- Protects the tip of a quadcopter's arm and is the foot it lands on. The craft flies at 1.5 kg and has four.
- Datum: motor axis, arm's underside at z = 0. Sizes in mm.
- The arm is metal, 5 thick and 10.5 wide. Its tip widens to 23 and ends 27 outside the motor axis.
- The motor stands on the arm's upper face, which must stay bare.
- Four M3 screws on a 19 circle, at 45° to the arm, come up from below through this part and the arm into the motor. They carry its 22 N thrust and must not work loose.
- A hexagon key must reach the motor's end screw along the axis from below.
- Ground: z = -7.3. The screw heads, 5.7 wide and 1.65 high, must not touch it.
- Outdoors, with hard landings on any corner.
- 12,000 a year.

A part that takes every landing should be soft and tough, and 12,000 a year pays for a mould: TPU, injection moulded.

It is a cup with walls about 2 mm thick round the arm's tip, open toward the root and with 0.1 mm of play. It ends level with the arm's upper face, so the motor sits metal to metal.

Below, a cone narrows from 20 mm to an 11 mm sole on the ground. A 5.5 mm hole through its middle lets the key in.

The motor screws must not depend on soft plastic. Their holes are 4.5 mm and take steel sleeves 2 mm long. The seat round each is 2.2 mm thick, so the head tightens on the sleeve and nips the TPU by 0.2 mm. Pockets of 6.2 mm make room for the heads, which stay 7.3 − 2 − 1.65 = 3.65 mm above the ground. The outside has 1° of draft.

The model, in FreeCAD:

```python
"""Guard. Cups the arm's tip and is the craft's foot; z = 0 is the arm's underside."""

import math
import FreeCAD as App
import Part
from FreeCAD import Vector

PLATE_T = 2.5
ARM_T = 5
BOTTOM_Z = 4.8  # from the ground to the craft's bottom plate, on which the arms lie; the craft's lowest screw heads, 1.65 high, sit under a 1.5 lip below that plate, so 4.8 - 1.5 - 1.65 = 1.65 off the ground
DECK_Z = BOTTOM_Z + PLATE_T
ARM_W = 10.5
ARM_TIP = [(-14.5, ARM_W / 2, 5), (-8.5, 10.6, 3), (-3.5, 10.6, 3), (0, 9.2, 3), (4, 10.6, 3), (11.5, 11.6, 2), (13.5, 10, 2), (21, 6.8, 20), (27.3, 0, 1.5)]
MOTOR_PCD = 19
DRAFT = 1
LIMITER_D = 4.5
TPU_SEAT = 2.2
GUARD_FLOOR, GUARD_PLAY = 2.8, 0.1
GUARD = [(-16.5, 7.2, 0.8), (-9.3, 12.7, 3), (-3.2, 12.7, 3), (0, 11.3, 2), (3.7, 12.7, 3), (12, 13.9, 2), (14.6, 11.8, 2), (22.4, 8.4, 20), (29, 2.1, 0.8)]
SOLE_D, SOLE_FOOT_D, SOLE_HOLE, HEAD_POCKET_D = 20, 11, 5.5, 6.2


def bend(before, p, after, r, grow):
    """Start, middle and end of the arc that rounds the corner p, moved outward by grow."""
    a, b = (before - p).normalize(), (after - p).normalize()
    half = a.getAngle(b) / 2
    inward = (a + b).normalize()
    if a.cross(b).z < 0:  # a hollow corner
        grow = -grow
    p = p - inward * (grow / math.sin(half))
    r = r + grow
    run = r / math.tan(half)
    return p + a * run, p + inward * (r / math.sin(half) - r), p + b * run


def outline(corners, z, grow=0):
    """A wire at height z through clockwise corners (x, y, radius), each rounded by its radius, moved outward by grow."""
    points = [Vector(c[0], c[1], z) for c in corners]
    arcs = [bend(points[k - 1], points[k], points[(k + 1) % len(points)], c[2], grow) for k, c in enumerate(corners)]
    edges = []
    for k, arc in enumerate(arcs):
        edges.append(Part.LineSegment(arcs[k - 1][-1], arc[0]).toShape())
        edges.append(Part.Arc(*arc).toShape())
    return Part.Wire(edges)


def flip(corners, sx=1, sy=-1):
    return [(sx * c[0], sy * c[1], *c[2:]) for c in corners]


def both_sides(half):
    """One half's corners, and their mirror image across the centre line."""
    return list(half) + flip([c for c in reversed(half) if c[1] != 0])


def pair(spot):
    return [spot, *flip([spot])]


def four(spot):
    return pair(spot) + flip(pair(spot), -1, 1)


def square(pitch, x=0):
    return [(x + u, v) for u, v in four((pitch / 2, pitch / 2))]


MOTOR_HOLES = square(MOTOR_PCD / math.sqrt(2))


def guard_pocket():
    """The arm's tip with a little play, open toward the root."""
    return Part.Face(outline(both_sides([(GUARD[0][0] - 5, ARM_W / 2, 0)] + ARM_TIP), 0, GUARD_PLAY))


height = ARM_T + GUARD_FLOOR
top = outline(both_sides(GUARD), ARM_T)
bottom = outline(both_sides(GUARD), -GUARD_FLOOR, -height * math.tan(math.radians(DRAFT)))
guard = Part.makeLoft([top, bottom], True, True)
sole = Part.makeCone(SOLE_FOOT_D / 2, SOLE_D / 2, DECK_Z - GUARD_FLOOR, Vector(0, 0, -DECK_Z))
guard = guard.fuse(sole).removeSplitter()
guard = guard.cut(guard_pocket().extrude(Vector(0, 0, ARM_T)))

holes = [Part.makeCylinder(SOLE_HOLE / 2, DECK_Z + ARM_T, Vector(0, 0, -DECK_Z))]  # a key reaches the shaft's end screw
for x, y in MOTOR_HOLES:
    holes.append(Part.makeCylinder(LIMITER_D / 2, DECK_Z + ARM_T, Vector(x, y, -DECK_Z)))
    holes.append(Part.makeCylinder(HEAD_POCKET_D / 2, DECK_Z, Vector(x, y, -TPU_SEAT - DECK_Z)))
for hole in holes:
    guard = guard.cut(hole)

result = guard.removeSplitter()
Part.show(result)
```
